This piece links the two planetary stages of a toy gear motor: three planets push it round, and it drives the next three. Heights are from the motor's front face.

The planets have 15 teeth, module 0.4, pressure angle 25°, and orbit at 5.4 mm. The first set lies at 1.9 to 4.9 and the second at 6.3 to 9.3. Their bores are 2.2 mm, with a well 4.3 wide and 0.6 deep on the front face. The motor's 2 mm shaft ends at 9.0 and may guide the piece. Its pinion ends at 4.7. The next carrier plate starts at 9.45, and the fixed ring's teeth leave 16.1 mm.

It turns at up to 2,330 rpm while the shaft does 10,500, and passes on up to 0.045 N m, the second stage's friction included. Greased. Two per kit, 200,000 a year.

Sun, plate and pins are one acetal moulding, so there is no joint to slip, and acetal runs well on a steel shaft.

The orbit gives the sun 27 - 15 = 12 teeth. Shared by three planets at a radius of 2.4 mm, 0.045 N m is 6.3 N a tooth, or 6.3 / (3 × 0.4 × 0.26) = 20 MPa at the root. The sun is 3.2 mm long and covers the full width of the second planets.

The plate, 15.4 × 1.1 mm, fills the gap between the planet sets with 0.15 mm free on either side. Its three pins are 2 mm thick and 3 mm long. Their root fillets of 0.5 mm lie in the planets' wells, so they strengthen the pins without touching the gears.

A 2.2 mm bore runs right through and guides the piece on the shaft with 0.1 mm a side. One edge of the plate is flat, which keeps the gate's mark inside the round.

The part in build123d (millimetres):

```python
"""Sun carrier. z = 0 is the plate's face toward the motor, 5.05 mm from the motor's front face; +z points away from the motor."""

import functools
import math
from build123d import *

DRAFT = 0.6
PLAY = 0.1  # a side, in running fits and registers
LEAD = 0.3  # lead-in chamfers
GATE_WELL = 0.6
SHAFT_D = 2
MODULE, PRESSURE_ANGLE, ADDENDUM, BACKLASH = 0.4, 25, 0.9, 0.08
SUN_TEETH = 12
PLANET_TEETH = 15
PLANETS = 3
ORBIT = MODULE * (SUN_TEETH + PLANET_TEETH) / 2
PLANET_W, PLANET_PIN_D, PLANET_PIN_FILLET = 3, 2, 0.5  # the fillet at a pin's root lies in the planet's well
CARRIER_D = 15.4
CARRIER_T = 1.1
SUN_W = 3.2
ADD = Mode.ADD
CUT = Mode.SUBTRACT
SIDES = (-1, 1)


def polar(r, angle):
    return r * math.cos(math.radians(angle)), r * math.sin(math.radians(angle))


def disc(d, x=0, y=0):
    with BuildSketch() as sketch:
        with Locations((x, y)):
            Circle(d / 2)
    return sketch.sketch


def rect(w, h, x=0, y=0, r=0):
    with BuildSketch() as sketch:
        with Locations((x, y)):
            RectangleRounded(w, h, r) if r else Rectangle(w, h)
    return sketch.sketch


def span(x0, x1, y0, y1):
    return rect(abs(x1 - x0), abs(y1 - y0), (x0 + x1) / 2, (y0 + y1) / 2)


def polygon(*points):
    clockwise = sum(a[0] * b[1] - a[1] * b[0] for a, b in zip(points, points[1:] + points[:1])) < 0
    with BuildSketch() as sketch:
        Polygon(*(points[::-1] if clockwise else points), align=None)
    return sketch.sketch


def straight(sketch, z0, z1, mode=ADD):
    """Extrudes the sketch from z0 to z1."""
    return extrude(Pos(0, 0, z0) * sketch, abs(z1 - z0), dir=(0, 0, z1 - z0), mode=mode)


def turned(profile, x=0, y=0, mode=ADD, place=Location()):
    """Revolves (radius, z) points about an upright axis; the ends close on the axis."""
    with BuildPart() as body:
        revolve(Plane.XZ * polygon((0, profile[0][1]), *profile, (0, profile[-1][1])), Axis.Z)
    return add(body.part.moved(place * Pos(x, y, 0)), mode=mode)


def taper(length):
    """What the draft takes off a side; short pins and holes go without."""
    return abs(length) * math.tan(math.radians(DRAFT)) * (abs(length) > 3.5)


def pin(d, z0, z1, x=0, y=0, lead=LEAD):
    """A pin, d at its root, with a chamfer at its end z1."""
    r = d / 2 - taper(z1 - z0)
    turned([(d / 2, z0), (r, z1 - math.copysign(lead, z1 - z0)), (r - lead, z1)], x, y)


def bore(d, z0, z1, x=0, y=0, lead=LEAD):
    """A plain hole with a chamfer at its mouth z0."""
    turned([(d / 2 + lead, z0), (d / 2, z0 + math.copysign(lead, z1 - z0)), (d / 2, z1)], x, y, CUT)


@functools.cache
def gear_outline(teeth, addendum=ADDENDUM, dedendum=1.25, backlash=BACKLASH, module=MODULE, shift=0):
    """Involute teeth, the first on +x."""
    r, alpha = module * teeth / 2, math.radians(PRESSURE_ANGLE)
    base, tip, root = r * math.cos(alpha), r + (addendum + shift) * module, r - (dedendum - shift) * module
    involute = lambda a: math.tan(a) - a
    thick = module * (math.pi / 2 + 2 * shift * math.tan(alpha)) - backlash / 2
    half = lambda q: math.degrees(thick / (2 * r) + involute(alpha) - involute(math.acos(min(base / q, 1))))
    foot = max(base, root)
    flank = (foot, (foot + tip) / 2, tip)
    edges = []
    for k in range(teeth):
        a, b = 360 * k / teeth, 360 * (k + 1) / teeth
        edges += [Edge.make_three_point_arc(*[polar(q, a + side * half(q)) for q in flank]) for side in SIDES]
        edges += [Edge.make_line(polar(tip, a - half(tip)), polar(tip, a + half(tip))), Edge.make_line(polar(root, a + half(root)), polar(root, b - half(root)))]
        if root < base:
            edges += [Edge.make_line(polar(root, a + side * half(root)), polar(base, a + side * half(base))) for side in SIDES]
    face = Face(Wire(edges))
    return Sketch([face if face.normal_at().Z > 0 else -face])


def tooth_lead(tip_d, z, side):
    """Chamfers the teeth's tips at the end face z, which looks up or down, so that they find their mates."""
    r = tip_d / 2
    revolve(Plane.XZ * polygon((r - LEAD, z), (r + PLAY, z), (r + PLAY, z - side * (LEAD + PLAY))), Axis.Z, mode=CUT)


PLANET_PLACES = [polar(ORBIT, 360 * k / PLANETS) for k in range(PLANETS)]


def carrier_plate():
    """The disc on z = 0 with a flat for its gate, and the planets' pins under it."""
    straight(disc(CARRIER_D) & span(GATE_WELL - CARRIER_D / 2, CARRIER_D, -CARRIER_D, CARRIER_D), 0, CARRIER_T)
    for x, y in PLANET_PLACES:
        pin(PLANET_PIN_D, 0, -PLANET_W, x, y)
    fillet(edges().filter_by(GeomType.CIRCLE).group_by(Axis.Z)[-2].group_by(SortBy.RADIUS)[0], PLANET_PIN_FILLET)


with BuildPart() as part:
    carrier_plate()
    straight(gear_outline(SUN_TEETH), CARRIER_T, CARRIER_T + SUN_W)
    tooth_lead(MODULE * (SUN_TEETH + 2 * ADDENDUM), CARRIER_T + SUN_W, 1)
    bore(SHAFT_D + 2 * PLAY, 0, CARRIER_T + SUN_W)

result = part.part
```
